A video transmitter rides above a drone's camera, held only by one end. This part carries it. Datum: the forward fixing hole on top of a flat base plate, x aft, in mm.

- Base plate: two M4 countersunk screws come up at x = 0 and 10 and stand out 8.5.
- Transmitter: its front end face, 70 wide and 26 high, has its middle at x = 20, 30 above the base. The case runs aft and slopes down by 6°.
- That face has one 1/4-20 thread in its middle, just 5.5 deep; the socket screw's head is 9.5 across and must be reachable from the front.
- The transmitter with antennas weighs 0.33 kg, centred 67 behind the face. Hard climbs load it with 39 m/s².
- 150 a year.

The load is 0.33 x 39 = 13 N on a long lever. It tips the post about the foot's rear edge, at x = 16, and pulls on the forward M4 screw with about 50 N. Aluminium holds that thread well and is stiff, so the post is milled from 6061 lying on its side. The whole profile is then one cut, 24 mm wide.

The foot is 22 mm long, with M4 threads 10 mm deep. The upper part leans 6° and ends in a face 24 mm high, against which the transmitter is drawn.

The wall behind that face is 6.5 mm thick, so an 11 mm screw stands out 4.5 mm and never bottoms. Its head sits in a 13 x 17 mm window. A 10.5 mm bore from the front lets both screw and key pass. One screw can't key the transmitter against turning, so it relies on friction at the face.

The part in CadQuery (millimetres):

```python
"""Transmitter post. Lies on its side, with y rising from its foot; the screw into the transmitter sits in its window.
The brief's datum, the forward M4 hole at the foot, lies at x = -71, y = 0."""

import math

import cadquery as cq

QUARTER_CLEAR = 6.6
TRAY_Z, TRAY_T = 11, 4
CAMERA_Z = TRAY_Z + TRAY_T
CAMERA_H = 101
TX_BASE_T = 7.5
TX_AT, TX_LEAN = (-51, 153.5), 6  # middle of the transmitter's end face; its slope against the base plate
TX_H = 26
POST_W, POST_WALL, POST_SCREWS = 24, 6.5, (-71, -61)
POST_FOOT, POST_TAP = (-77, -55), (10, 13)  # the M4 holes' thread and drill depths
POST_REACH, POST_WINDOW, POST_KEY_D = 36, (13, 15, 3), 10.5
POST_Z = CAMERA_Z + CAMERA_H + TX_BASE_T


def rounded(corners):
    """A polygon from corners (x, y, radius)."""
    points = [corner[:2] for corner in corners]
    sketch = cq.Sketch().polygon([*points, points[0]])
    for x, y, radius in corners:
        if radius:
            sketch = sketch.reset().vertices(cq.selectors.NearestToPointSelector((x, y, 0))).fillet(radius)
    return sketch.reset()


def tapped(d, pitch, depth, drilled):
    """The room of a blind tapped hole that runs up from y = 0."""
    core = (d - pitch) / 2
    return (
        cq.Workplane("XY")
        .polyline([(0, 0), (d / 2, 0), (d / 2, depth), (core, depth), (core, drilled - 0.6 * core), (0, drilled)])
        .close()
        .revolve(360, (0, 0, 0), (0, 1, 0))
    )


def on_post(x, z):
    """A point of the transmitter's frame as a point of the post's side view."""
    lean = math.radians(TX_LEAN)
    return (
        TX_AT[0] + x * math.cos(lean) + z * math.sin(lean),
        TX_AT[1] - x * math.sin(lean) + z * math.cos(lean) - POST_Z,
    )


POST_AXIS = (math.cos(math.radians(TX_LEAN)), -math.sin(math.radians(TX_LEAN)), 0)

outline = rounded([(POST_FOOT[0], 0, 0), (POST_FOOT[1], 0, 0), (*on_post(0, -TX_H / 2), 2), (*on_post(0, TX_H / 2 - 1), 1),
                   (*on_post(-POST_REACH, TX_H / 2 - 3), 7), (*on_post(-POST_REACH + 2, -TX_H / 2 + 2), 10)])
post = cq.Workplane("XY", origin=(0, 0, -POST_W / 2)).placeSketch(outline).extrude(POST_W)

window = (
    cq.Workplane(cq.Plane((*on_post(-POST_WALL - POST_WINDOW[0] / 2, 0), 0), POST_AXIS, (0, 0, 1)))
    .box(POST_WINDOW[0], POST_WINDOW[1] + 2, 2 * POST_W)
    .edges("|Z")
    .fillet(POST_WINDOW[2] + 0.2)
)
post = post.cut(window)

across = cq.Plane((*on_post(-POST_WALL - 5, 0), 0), (0, 0, 1), POST_AXIS)
post = post.cut(cq.Workplane(across).circle(QUARTER_CLEAR / 2).extrude(POST_REACH))
post = post.cut(cq.Workplane(across).circle(POST_KEY_D / 2).extrude(-POST_REACH))

for x in POST_SCREWS:
    post = post.cut(tapped(4, 0.7, *POST_TAP).translate((x, 0, 0)))

result = post
```
